The operator's console turns on a post, and below its screen it needs a place for keyboard and mouse. Measure from the post's axis.

The console's body is 110 mm deep, 55 to the front and 55 to the back of the axis, and reaches 315 mm to the left and 250 to the right. It stands on your part, and its shell and sides are welded to it. The post, 63.5 mm across, supports your part from below, and an M16 bolt runs up through post, tray and console.

The keyboard measures 440 x 135 mm, the mouse 64 x 112 mm. Neither may slide off the front when the machine starts or stops. People lean on the front edge; allow 150 N. Indoors, dusty. One for each machine, 20 a year.

One sheet can reach under the whole console and form the shelf in front of it. It is 565 mm wide, like the console, and 290 mm deep. That leaves 177 mm inside the lip for a 135 mm keyboard, and keyboard and mouse side by side take 504 mm of the width.

The front edge is bent up to stand 22 mm above the tray. This lip keeps the keyboard from sliding off and stiffens the edge that people lean on.

A hand's 150 N acts 180 mm ahead of the console: 27 Nm on 565 x 3.04 mm, or 31 MPa. DC01 sheet of 3.04 mm is therefore enough without ribs.

The blank is laser-cut with a single 17.5 mm hole for the M16 bolt, and bent once. The sides stay open, so dust can be wiped out.

CAD program (CadQuery, mm):

```python
"""Keyboard tray, in the gantry's coordinates, with y from the face of its beam: the post's axis stands at x = -3500, y = -165, the front looks to -Y, and the tray's upper face lies at z = 1133.04."""

import cadquery as cq

SHEET = 3.04
CLEARANCE = {3: 3.4, 5: 5.5, 6: 6.6, 8: 9, 10: 11, 12: 13.5, 16: 17.5}  # ISO 273, medium
EDGE_BREAK = 0.25  # chamfer on the cut edges that a hand meets
CONSOLE_X, CONSOLE_Y, CONSOLE_Z = (-3815, -3250), (-220, -110), (1130 + SHEET, 1578)
CONSOLE_PIVOT = (-3500, -165)


def make_keyboard_tray(edge=EDGE_BREAK):
    top = CONSOLE_Z[0]
    part = (
        cq.Workplane("YZ", origin=(CONSOLE_X[0], 0, 0))
        .moveTo(-400, top + 22)
        .lineTo(-400, top + SHEET)
        .tangentArcPoint((2 * SHEET, -2 * SHEET))
        .lineTo(CONSOLE_Y[1], top - SHEET)
        .lineTo(CONSOLE_Y[1], top)
        .lineTo(-400 + 2 * SHEET, top)
        .tangentArcPoint((-SHEET, SHEET))
        .lineTo(-400 + SHEET, top + 22)
        .close()
        .extrude(CONSOLE_X[1] - CONSOLE_X[0])
    )
    part = (
        part.copyWorkplane(cq.Workplane("XY", origin=(0, 0, top)))
        .pushPoints([CONSOLE_PIVOT])
        .hole(CLEARANCE[16])
    )
    # Size 0 leaves the blank as it is cut.
    if edge:
        part = part.faces("<X or >X or >Y or >Z").edges().chamfer(edge)
    return part


result = make_keyboard_tray()
```
